A rack server's sheet-steel cover comes off by sliding 10 mm back, and this piece holds it shut until a finger presses it, with 30 N at most. Take the centre of the cover's finger window, on its top face, as the datum. The window is 23.6 mm wide and 26.6 mm long. Two 3 mm rivet holes lie 45 mm behind it, 12 mm apart, where the cover's underside is 1.5 mm down. The fixed wall to catch is a 1 mm upright sheet whose front face is 29 mm ahead of the datum. It has an opening 13 mm wide, from 5.1 to 12.3 mm below the datum. The air reaches 55 °C, and 20,000 are needed a year.

Button, spring and hook can be one moulding in PC-ABS V0, since the movement is small. A 3 mm leaf is riveted at its rear end under the cover. Its pad, 23 x 26 mm, rises through the window and ends flush with the top.

From the leaf's front a nose drops and reaches forward through the wall's opening. Its barb stands 1.1 mm above the opening's upper edge, 0.5 mm beyond the sheet. Pressing the pad bends the leaf by 2°. The bend is spread over the 26 mm between the leaf's seat, which ends 6 mm ahead of the rivets, and the pad. It so acts like a hinge 58 mm behind the barb, which drops 58 x 0.035 = 2.0 mm and is free. The force is 2,400 x 51.8 x 0.035 / (26 x 26) = 6 N, and the strain stays near 0.3%.

A ramp on the barb's leading side lets the cover latch itself as it slides forward. The pad is hollowed 1 mm from below, which brings it from 4.5 to 3.5 mm thick.

The part in CadQuery (millimetres):

```python
"""Cover latch.

The datum, the centre of the finger window on the cover's top face, lies at (0, 481, 86.8); y runs back and z up.
"""

import cadquery as cq

T = 1
HEIGHT = 86.8
ROOF = HEIGHT - T
RECESS = 0.5
TOUCH_Y = 481
TOUCH = (23, 26)
LATCH_RIVETS = (-6, 6)
LATCH_RIVET_Y = 526
LATCH_T = 3
LATCH_NOSE_Z = (79, 81.5)
LATCH_PLAY = 0.5
FAN_D = 38
FAN_Y = 413.5
HOLDER_FACE = -1.6
TROUGH_Y = (FAN_Y + HOLDER_FACE - 0.5, FAN_Y + FAN_D + 0.5)


def pad(z, y, width, r):
    """A rounded plate between two heights that narrows by 1 degree on the way up."""
    outline = cq.Sketch().rect(width, y[1] - y[0]).vertices().fillet(r)
    return (
        cq.Workplane("XY", origin=(0, sum(y) / 2, z[0]))
        .placeSketch(outline)
        .extrude(z[1] - z[0], taper=1)
    )


under, (w, l) = ROOF - RECESS, TOUCH
front, back = TOUCH_Y - l / 2, TOUCH_Y + l / 2
nose, (low, high), wall = 12, LATCH_NOSE_Z, TROUGH_Y[1]

latch = (
    pad((under - LATCH_T, under), (front - 3, LATCH_RIVET_Y + 6), w, 1)
    .union(pad((under, HEIGHT), (front, back), w, 1.8))
    .cut(pad((under - LATCH_T, under - 2), (front + 2.5, back - 2.5), w - 5, 1))
)

# nose and barb
stem = (
    cq.Workplane(cq.Plane((0, front - 1.5, under - LATCH_T), (1, 0, 0), (0, 0, -1)))
    .rect(nose, 3)
    .extrude(under - LATCH_T - low, taper=1)
)
barb = (
    cq.Workplane("YZ", origin=(-nose / 2, 0, 0))
    .polyline([
        (front - 1, low),
        (front - 1, high),
        (wall - LATCH_PLAY, high),
        (wall - LATCH_PLAY, high + 1.3),
        (wall - 1.3, high + 1.3),
        (wall - 5, low + 1.2),
        (wall - 5, low),
    ])
    .close()
    .extrude(nose)
)
latch = latch.union(stem).union(barb)

rivets = (
    cq.Workplane("XY", origin=(0, LATCH_RIVET_Y, under - LATCH_T))
    .pushPoints([(x, 0) for x in LATCH_RIVETS])
    .circle(3.2 / 2)
    .extrude(LATCH_T, taper=1)
)

result = latch.cut(rivets)
```
